A vertical ball screw raises a beam in front of a column. Your part ties its nut to the beam and passes up to 5 kN, up or down.

Datum: the screw's axis.
- Beam: the floor of a groove lies 38 mm in front. The groove is 50.04 mm high and 3 mm deep. M8 screws come through the beam at ±34 mm across and ±13.5 mm in height.
- Column: its face is 35 mm behind.
- Nut: body 50 mm, entering from below; flange 80 mm with flats 62 mm apart, six M8 screws on a 65 mm circle at 0, 45, 135, 180, 225 and 315°.
- At the bottom of travel the part lands on two screw heads, 16 mm across, at ±42 mm. They stand 10 mm out of the column's face.
- A proximity switch, flush with that face at −37 mm, must see the part from within 4 mm.

Workshop air; 60 a year.

Five kilonewtons should not hang on screw friction, so the block is exactly as high as the beam's groove: 50 mm in 50.04 mm. The groove's edge then bears 5,000 / (90 × 3) = 19 MPa, and the four M8 screws keep the block from tilting out. The load acts 36.5 mm behind the middle of that edge, which makes 5,000 × 0.0365 = 183 N m. The block tips on its top or bottom edge, and the two screws 38.5 mm from there can take it alone with 183 / 0.0385 / 2 = 2.4 kN each, far below the 16 kN or so to which an M8 of class 8.8 is tightened.

It is milled from S235, 90 mm wide. A 50 mm bore with a lead-in takes the nut's body, and six M8 threads 16 mm deep take its flange. The mounting threads run 18 mm deep and pass the nearest flange threads with 3 mm of steel between.

The back face decides the rest. It lies 33 mm behind the axis, 2 mm off the column. That is near enough for the switch, and it covers 8 mm of each stop's 10 mm head. The width of 90 mm reaches over most of both heads, so the block itself takes the stop and not the nut's flange.

The model, in FreeCAD:

```python
"""Lift nut housing."""

import math
import FreeCAD as App
import Part
from FreeCAD import Vector

DOWN = Vector(0, 0, -1)
FRONT = Vector(0, -1, 0)
SIDES = (-1, 1)
PITCH = {4: 0.7, 5: 0.8, 6: 1.0, 8: 1.25, 10: 1.5, 12: 1.75, 16: 2.0}
COLUMN_Y = 965
RAIL_PAD_H = 36
LIFT_GROOVE = 3
CARRIAGE_25 = (48, 40, 5.5, 84, 58, 35, 35, 6, 8)
NUT_32 = (32, 50, 80, 12, 62, 65, 8, 86)
NUT_HOUSING_L = 50
LIFT_SCREW_Y = -35
LIFT_HOUSING_W = 90
LIFT_HOUSING_BACK = 33
LIFT_HOUSING_SCREWS = [(a * 34, b * 13.5) for a in SIDES for b in SIDES]
BEAM_T = 24
RAIL_SEAT = RAIL_PAD_H - LIFT_GROOVE
BEAM_Y = COLUMN_Y - RAIL_SEAT - CARRIAGE_25[1] + LIFT_GROOVE - BEAM_T


def circle_of(diameter, angles):
    return [(diameter / 2 * math.cos(math.radians(a)), diameter / 2 * math.sin(math.radians(a))) for a in angles]


def flat(spots, z=0):
    """Spots of a pattern on a level face."""
    return [Vector(x, y, z) for x, y in spots]


def upright(spots, y=0):
    """Spots of a pattern on a face that looks along y."""
    return [Vector(x, y, z) for x, z in spots]


def nut_circle(nut):
    return circle_of(nut[5], (0, 45, 135, 180, 225, 315))


def drilled(shape, way, spots, d, depth):
    """Holes into a face that looks along way."""
    for spot in spots:
        shape = shape.cut(Part.makeCylinder(d / 2, depth, spot, -way))
    return shape


def tapped(shape, way, spots, m, depth):
    """Blind threads, with the core hole three pitches deeper."""
    shape = drilled(shape, way, spots, m, depth)
    return drilled(shape, way, spots, m - PITCH[m], depth + 3 * PITCH[m])


def lead_in(shape, way, spots, d, size=0.5):
    for spot in spots:
        shape = shape.cut(Part.makeCone(d / 2 + size, d / 2 - size, 2 * size, spot, -way))
    return shape


def nut_housing(nut, width, front, back):
    """A block round a ball nut along z, with the nut's flange under it."""
    bottom = -NUT_HOUSING_L / 2
    housing = Part.makeBox(width, front + back, NUT_HOUSING_L, Vector(-width / 2, -front, bottom))
    housing = drilled(housing, DOWN, [Vector(0, 0, bottom)], nut[1], NUT_HOUSING_L)
    housing = lead_in(housing, DOWN, [Vector(0, 0, bottom)], nut[1])
    return tapped(housing, DOWN, flat(nut_circle(nut), bottom), nut[6], 2 * nut[6])


front = COLUMN_Y + LIFT_SCREW_Y - BEAM_Y - BEAM_T + LIFT_GROOVE
housing = nut_housing(NUT_32, LIFT_HOUSING_W, front, LIFT_HOUSING_BACK)
housing = tapped(housing, FRONT, upright(LIFT_HOUSING_SCREWS, -front), 8, 18)

result = housing
Part.show(result)
```
